A slow, strong rotary joint needs a fixed block that ends its travel in both directions; 50 are needed a year, for use indoors. The block sits in a milled pocket 66 mm long, 32.1 mm wide and 8 mm deep with 10 mm corner radii, whose floor has two M10 threads, 25 mm deep and 20 mm apart along the pocket's middle line. A lug on the moving side strikes a 40 x 28 x 5 mm polyurethane pad glued to either long side, with up to 24 kN across the pocket, centred 26 mm above the surrounding face, and the block must stay clear of parts that pass overhead, the lowest 54 mm above that face.

The blow goes into the pocket's long walls, so the block is 32 mm wide, a close fit in 32.1 mm. It is 44 mm long, which keeps its square corners clear of the pocket's radii. The wall pressure is 24,000 / (44 x 8) = 68 MPa.

It stands 40 mm above the face, so the 28 mm pad fits with its centre at 26 mm. Bending at the pocket's mouth is 24,000 x 26 / (44 x 32² / 6) = 83 MPa, which mild steel S235 bears easily.

The blow also tries to tip the block. Two M10 screws hold it down with about 24 x 30 / 16 = 45 kN between them, so they must be of a high grade. Their heads are sunk 11 mm.

Bright bar already has good faces, so milling to length and drilling is nearly all the work. Zinc plating keeps rust off.

The model, in build123d:

```python
"""Stop block."""

import math
from collections import namedtuple
from functools import cache
from build123d import *

PITCH = {3: 0.5, 4: 0.7, 5: 0.8, 6: 1, 8: 1.25, 10: 1.5, 12: 1.75, 16: 2, 20: 2.5}
CLEARANCE = {3: 3.4, 4: 4.5, 5: 5.5, 6: 6.6, 8: 9, 10: 11, 12: 13.5, 16: 17.5, 20: 22}
HEAD = {3: 5.5, 4: 7, 5: 8.5, 6: 10, 8: 13, 10: 16, 12: 18, 16: 24, 20: 30}  # ISO 4762
STOCK = 4  # a seat's cutter starts twice this far above its face
X = (1, 0, 0)
Y = (0, 1, 0)
Z = (0, 0, 1)
UPWARD = (Align.CENTER, Align.CENTER, Align.MIN)
O_LEAD_ANGLE = 20
STOP = (44, 32, 40)
STOP_POCKET = 8
STOP_SCREWS = 10


def outline(corners, plane=Plane.XY, inset=0):
    """A face through corners (x, y) or (x, y, radius)."""
    with BuildSketch() as sketch:
        Polygon(*[c[:2] for c in corners], align=None)
        for x, y, radius in (c for c in corners if len(c) > 2 and c[2]):
            fillet(sketch.vertices().sort_by_distance((x, y, 0))[0], radius)
        if inset:
            offset(amount=-inset, kind=Kind.INTERSECTION)
    face = sketch.face()
    return plane * (face if face.normal_at().Z > 0 else -face)


def on_z(z, points=((0, 0),)):
    return [(x, y, z) for x, y in points]


def facing(point, out, x_dir=None):
    return (Plane(point, x_dir, out) if x_dir else Plane(point, z_dir=out)).location


def rectangle(x, y, radius=0):
    return [(x[0], y[0], radius), (x[1], y[0], radius), (x[1], y[1], radius), (x[0], y[1], radius)]


def lead_rise(length, angle=O_LEAD_ANGLE):
    return round(length * math.tan(math.radians(angle)), 3)


Holes = namedtuple("Holes", "at out d depth kind blind")  # kind: drill, ream or tap
Seat = namedtuple("Seat", "at out d depth rough lead core lead_angle", defaults=[0, 0, 0, 0, 45])  # a round face or bore; rough: the hole before; core: what is left standing
Flat = namedtuple("Flat", "at out corner sunk", defaults=[0, 0])  # a face between two opposite corners; sunk: below the face round it


def drilled(at, out, d, depth):
    return Holes(at, out, d, depth, "drill", False)


def clear(at, out, m, depth):
    return drilled(at, out, CLEARANCE[m], depth)


def sunk(at, out, m):
    return Seat(at, out, HEAD[m] + 2, m + 1)


def pilot(holes):
    """Diameter and depth of the drill that goes first."""
    if holes.kind == "tap":
        return round(holes.d - PITCH[holes.d] + 0.01, 1), holes.depth + 2 * PITCH[holes.d]
    return (round(holes.d) - 0.15, holes.depth + 1) if holes.kind == "ream" else (holes.d, holes.depth)


def cutter(feature):
    """What one hole or seat takes away, as a profile."""
    r, depth, over = feature.d / 2, feature.depth, 2 * STOCK
    if isinstance(feature, Seat):
        rim = r + lead_rise(feature.lead, feature.lead_angle)
        mouth = [(r, -feature.lead), (rim, 0), (rim, over)] if feature.lead else [(r, over)]
        return [(feature.core / 2, over), (feature.core / 2, -depth), (r, -depth), *mouth]
    if not feature.blind:
        return [(0, 1), (0, -depth - 1), (r, -depth - 1), (r, 1)]
    d, deep = pilot(feature)
    wall = [(d / 2, -deep), (d / 2, -depth), (r, -depth)] if feature.kind == "tap" else [(r, -deep)]
    return [(0, 1), (0, -deep - 0.3 * d), *wall, (r, 1)]


def machine(features):
    for feature in features.values():
        if isinstance(feature, Flat):
            plane = Plane(feature.at[0], Y if feature.out[0] else X, feature.out)
            far = plane.to_local_coords(Vector(feature.at[1]))
            extrude(outline(rectangle((0, far.X), (0, far.Y), feature.corner), plane), feature.sunk + 2 * STOCK, feature.out, mode=Mode.SUBTRACT)
        else:
            tool = Solid.revolve(outline(cutter(feature), Plane.XZ), 360, Axis.Z)
            add([facing(p, feature.out) * tool for p in feature.at], mode=Mode.SUBTRACT)


def stop_screws(x):
    return [(x - STOP_SCREWS, 0), (x + STOP_SCREWS, 0)]


STOP_CUTS = {"heads": sunk(on_z(STOP[2], stop_screws(0)), Z, 10), "screws": clear(on_z(STOP[2], stop_screws(0)), Z, 10, STOP[2] + STOP_POCKET)}


@cache
def make_stop_block():
    """Bears the lug's blow, up to 24 kN; z = 0 is the face round the pocket."""
    with BuildPart() as block:
        with Locations((0, 0, -STOP_POCKET)):
            Box(*STOP[:2], STOP[2] + STOP_POCKET, align=UPWARD)
        machine(STOP_CUTS)
    return block.part


result = make_stop_block()
```
